- Distributes one phase, 144 A, from a switch to three breakers on a low-voltage panel.
- Take x from the panel's centre line. Insulators with M8 threads hold the bar at x = −315 and 255. At each, the M8 stud of a fuse holder, with an 18 mm washer, clamps the bar from the front and takes the fuse's supply from it.
- The supply joins at x = 104; the breakers' tails join at −205, 5 and 215. All use M8 bolts from the front, on the bar's centre line.
- Tails are up to 25 mm wide and need a flat lap.
- The next phase runs parallel, 40 mm away centre to centre; at least 8 mm must stay free.
- Short circuit: 5.5 kA peak, or about 130 N per metre between the bars, in the panel's plane.
- Dry cabinet, −45 to +40 °C. One per panel, 300 panels a year.

All joints lie on one line and one level, so a straight flat bar is enough: aluminium 1350, 25 × 4 mm, sawn to 596 mm and drilled. Aluminium carries this current for less money than copper.

At a 9 mm hole, 16 × 4 = 64 mm² is left, which means 2.3 A/mm² at full load.

The bar lies flat on its insulators, with its 25 mm width in the plane of the short-circuit force. Over the 570 mm span the moment is 130 × 0.57² / 8 = 5.3 N·m; with about 400 mm³ at a hole that is 13 MPa. Between neighbouring bars 15 mm stays free.

Six 9 mm holes match the joints. The ends run 13 mm past the outer ones, enough to support the 18 mm washers of the fuse holders' studs.

The part in CadQuery (millimetres):

```python
"""Busbar C."""

import cadquery as cq

CLEAR = {4: 4.5, 5: 5.5, 6: 6.6, 8: 9, 10: 11, 12: 13.5, 16: 18}
FEEDER_GLANDS = [(-240, 210), (-30, 210), (180, 210)]
BAR_W, BAR_T = 25, 4
SWITCH_X = 28
SWITCH_PITCH = 100
SWITCH_POLES = [SWITCH_X + k * SWITCH_PITCH for k in (-1, 0, 1)]
CONTACT_FOOT_X = 24
DROPPER_X = [x - CONTACT_FOOT_X for x in SWITCH_POLES]
BUS_ENDS = (-315, 255)
BREAKER_X = [x for x, y in FEEDER_GLANDS]
BREAKER_PITCH = 35


def bus_joints(phase):
    return [DROPPER_X[phase]] + [x + (phase - 1) * BREAKER_PITCH for x in BREAKER_X]


holes = [*BUS_ENDS, *bus_joints(2)]
x_min, x_max = min(holes) - 13, max(holes) + 13

result = (
    cq.Workplane("XY", origin=(x_min, 0, 0))
    .box(x_max - x_min, BAR_W, BAR_T, centered=(False, True, False))
    .faces(">Z")
    .workplane(origin=(0, 0, 0))
    .pushPoints([(x, 0) for x in holes])
    .hole(CLEAR[8])
)
```
